- Two upright ceramic tubes carry live windings inside a flat insulating sleeve. Their lower ends are fixed; this part centres the upper ends while sand is poured in from above.
- Datum: the sleeve's axis. Sleeve inside: 46.4 x 17.6 mm with 1.5 mm corners. Tubes: 13 mm outside, ± 1%, at ±13 mm along the sleeve's long side.
- A metal band, 14 mm outside, sits on each tube below the part and can support it. The tubes rise 5.4 mm above the bands.
- Dry sand of 0.3 to 0.6 mm must run past and pack the space beneath.
- Bands are live at up to 1,150 V; temperature about 400 °C.
- Load: only the sand's push during filling.
- Needed: 6,000 a year.

The part touches live bands at 400 °C, so it has to be a mineral insulator. Rigid mica, 1 mm thick, is stiff enough for the push of the sand and can be cut flat.

Two 13.3 mm holes pass the tubes even at their largest, 13.13 mm, yet are smaller than the 14 mm bands, so the spacer rests on these without a fastener. Its outline is 46.1 x 17.3 mm, with 0.15 mm of play on each side of the sleeve.

The ends are fully round, while the sleeve's corners are nearly square. That leaves four gaps for the sand, and a 7 mm hole in the middle gives it a fifth way down.

The narrowest webs, beside the tube holes, are 2 mm. That is too little for a steel-rule die in this sheet, so the spacer is laser-cut.

The part in OpenSCAD (millimetres):

```openscad
// Core spacer. Centres the formers' upper ends in the liner; the sand runs through its middle and past its round ends.

$fn = 96;

CASE_W = 52;
CASE_H = 22;
CASE_WALL = 1.5;
BORE_W = CASE_W - 2 * CASE_WALL;
BORE_H = CASE_H - 2 * CASE_WALL;
ROOM_W = BORE_W - 2.6;
ROOM_H = BORE_H - 1.4;
FORMER_D = 13;
FORMER_X = 13;
SPACER_T = 1;
SPACER_PLAY = 0.15;
SPACER_HOLE = 7;

module slot(w, h) {
    hull()
        for (side = [-1, 1])
            translate([side * (w - h) / 2, 0])
                circle(d = h);
}

module spacer() {
    linear_extrude(SPACER_T)
        difference() {
            slot(ROOM_W - 2 * SPACER_PLAY, ROOM_H - 2 * SPACER_PLAY);
            circle(d = SPACER_HOLE);
            for (side = [-1, 1])
                translate([side * FORMER_X, 0])
                    circle(r = FORMER_D / 2 + SPACER_PLAY);
        }
}

spacer();
```
